A sewing machine's table is far wider than its frame. At each of four corner posts a cross member carries two of the table's long bearers, one inside the post and one outside.

Distances are sideways from the post's centre, positive outward:
- post: 60 mm square steel tube, sawn flat on top
- inner bearer: 40 mm wide, centred at -210 mm
- outer bearer: 60 mm wide, centred at 195 mm
- both bearers' undersides lie 40 mm above the post's top
- nothing may reach beyond 250 mm, or the machine won't pass doorways

Someone leaning on the table can put 800 N on the outer bearer at one post. The frame is welded and painted. 600 are needed a year.

With 40 mm between post and bearers, a 40 x 40 x 5 mm box tube of S235 fits without packing, and post and bearers are welded straight to its flat faces. It is sawn to length and has no holes.

The hard case is the person leaning outside. From the post's face to the middle of the outer bearer is 165 mm, so the bending moment is 800 × 165 = 132,000 N mm. With its rounded corners the tube has a section modulus of about 6,500 mm³, which makes 20 N/mm², and it bends less than 0.1 mm.

The tube runs from -240 to 235 mm. That is 10 mm past each bearer, enough for a weld along both of the bearer's lower edges, and still inside the doorway limit.

The part in FreeCAD (millimetres):

```python
"""Outrigger."""

import FreeCAD as App
import Part
from FreeCAD import Vector

SEAM_Y = 605
SIDE_Y = 410
DECK = 40
DECK_WALL = 5
DECK_R = 8
INNER_Y = 200


def prism(w, h, r, start, end):
    length = end - start
    box = Part.makeBox(w, length, h, Vector(-w / 2, start, -h / 2))
    return box.makeFillet(r, [e for e in box.Edges if e.BoundBox.YLength > length / 2])


def box_tube(w, h, start, end, wall, r):
    outer = prism(w, h, r, start, end)
    inner = prism(w - 2 * wall, h - 2 * wall, r - wall, start, end)
    return outer.cut(inner)


def make_outrigger():
    return box_tube(DECK, DECK, INNER_Y - 30 - SIDE_Y, SEAM_Y + 40 - SIDE_Y, DECK_WALL, DECK_R)


result = make_outrigger()
Part.show(result)
```
